A hand-turned latch screw passes through the 1.5 mm front sheet of a control panel and is loaded to one side. Design the bush that guides it.

Measure from the sheet's front face. The sheet has a plain round hole of 7.2 mm. Behind it go a 0.5 mm tooth washer and a panel nut, M7 x 0.75, 2 mm thick. The screw's shank is 4 mm. The underside of its 8 mm knob runs 4 mm in front of the face, and a retaining clip on the shank runs 5.65 mm behind it. A printed film on the face is cut away to 12.5 mm diameter round the hole.

The screw puts up to 0.6 N m of tilt on the bush. Damp air, no rain. 2,000 a year.

A 4 mm screw in a 1.5 mm sheet would tilt and wear its hole. The bush gives it 9.5 mm of guide: 4 mm in front of the face and 5.5 mm behind. That leaves the clip 0.15 mm of play, so the screw turns freely. The bore is 4.1 mm.

It is turned from 10 mm hexagon bar in free-cutting steel and nickel plated. The bar's own flats take the spanner, so nothing is milled. The hexagon measures 11.5 mm over its corners, so it sits inside the 12.5 mm film opening and bears on bare metal.

The shank is 7 mm. It stays plain through the sheet, to centre in the 7.2 mm hole, and is threaded behind it. Sheet, washer and nut use 4 mm of its length, leaving 1.5 mm beyond the nut. A 0.5 mm chamfer starts the nut.

CAD program (build123d, mm):

```python
"""Ferrule."""

from build123d import *

FERRULE_AF = 10
FERRULE_H = 4
FERRULE_M = 7
FERRULE_L = 5.5
FERRULE_BORE = 4.1
FERRULE_CHAMFER = 0.5
DOWN = (Align.CENTER, Align.CENTER, Align.MAX)

with BuildPart() as ferrule:
    with BuildSketch():
        RegularPolygon(FERRULE_AF / 2, 6, major_radius=False)
    extrude(amount=FERRULE_H)
    Cylinder(FERRULE_M / 2, FERRULE_L, align=DOWN)
    chamfer(ferrule.edges().sort_by(Axis.Z)[0], FERRULE_CHAMFER)
    Hole(FERRULE_BORE / 2)

result = ferrule.part
```
